- Holds a slide switch up in a pocket under a toy robot's deck, and keeps fingers off its terminals. A child pushes it home by hand.
- Datum: underside of the switch's ears, at the switch's middle.
- Pocket: 23.2 × 8.5 mm, corner radius 2.7 mm; its mouth is 1.4 mm below the datum.
- Two studs hang from the deck through the ears, 7.5 mm each side of the middle, ending 3.9 mm below the datum. Core 2 mm, four crushable ribs 2.3 mm across, 0.6° taper.
- Switch body: 10.8 × 5.8 mm, reaching 5 mm down; three terminals reach 7.6 mm down.
- Two 1.2 mm leads leave toward the rear.
- Load: about 2 N from a finger sliding the knob.
- Indoor use; 100,000 a year.

The studs are already there, so the retainer needs only two sockets and no screws. It is injection-moulded ABS. The sockets are 2.1 mm wide, so the 2.3 mm ribs crush and grip, and 4.3 mm long and open at the end, so the studs never bottom.

A 1.3 mm flange of 23.0 × 8.3 mm fits the pocket with 0.2 mm of play and bears on both ears. Below it a hood with walls of about 1.1 mm surrounds the switch. Its room is 8.7 mm deep, which leaves 1.1 mm under the terminals.

The rear is open for the leads. The hood is open toward the switch as well, so one core forms the whole inside and draws out that way.

The model, in CadQuery:

```python
"""Switch retainer."""

import math
import cadquery as cq

DRAFT = 0.6  # degrees
SLOPE = math.tan(math.radians(DRAFT))
PLAY = 0.2  # of the flange in the pocket, both sides together
LEAD = 0.3  # lead-in chamfer
POCKET_W = 23.2
POCKET_L = 8.5
STUD_HOLE = 2.1  # the sockets for the deck's studs
RETAINER_T, RETAINER_DEPTH, RETAINER_WALL, RETAINER_SOCKET_L = 1.3, 9.8, 1.1, 4.3
SWITCH_PITCH = 15
SWITCH_BODY = (10.8, 5.8, 5)


def both_ends(point):
    return [point, (-point[0], point[1])]


def socket(diameter, depth):
    """A drafted hole down from z = 0. What is pressed into it has the same taper."""
    radius = diameter / 2
    return (
        cq.Workplane("XZ")
        .polyline([
            (0, 0),
            (radius + LEAD, 0),
            (radius - SLOPE * LEAD, -LEAD),
            (radius - SLOPE * depth, -depth),
            (0, -depth),
        ])
        .close()
        .revolve(360, (0, 0), (0, 1))
    )


def retainer_room():
    length = POCKET_L + 2
    return (
        cq.Workplane("XY")
        .center(0, -SWITCH_BODY[1] / 2 - 0.1 + length / 2)
        .rect(SWITCH_BODY[0] + 0.3, length)
        .extrude(RETAINER_WALL - RETAINER_DEPTH, taper=DRAFT)
    )


def make_switch_retainer():
    """A hood under the switch, open at the rear for the leads; z = 0 bears on the switch's ears."""
    flange = (
        cq.Workplane("XY")
        .rect(POCKET_W - PLAY, POCKET_L - PLAY)
        .extrude(-RETAINER_T)
        .edges("|Z")
        .fillet(2.6)
    )
    outline = (
        cq.Sketch()
        .rect(SWITCH_BODY[0] + 0.3 + 2 * RETAINER_WALL, POCKET_L - PLAY)
        .vertices()
        .fillet(0.8)
    )
    hood = (
        cq.Workplane("XY", origin=(0, 0, -RETAINER_T))
        .placeSketch(outline)
        .extrude(RETAINER_T - RETAINER_DEPTH, taper=DRAFT)
        .faces("<Z")
        .edges()
        .fillet(0.6)
        .union(flange)
    )
    rod = (
        cq.Workplane("XY", origin=(0, 0, -RETAINER_T))
        .circle(4.6 / 2)
        .extrude(RETAINER_T - RETAINER_SOCKET_L)
        .faces("<Z")
        .edges()
        .chamfer(LEAD)
    )
    stud_socket = socket(STUD_HOLE, RETAINER_SOCKET_L)
    for x, y in both_ends((SWITCH_PITCH / 2, 0)):
        hood = hood.union(rod.translate((x, y, 0))).cut(stud_socket.translate((x, y, 0)))
    return hood.cut(retainer_room())


result = make_switch_retainer()
```
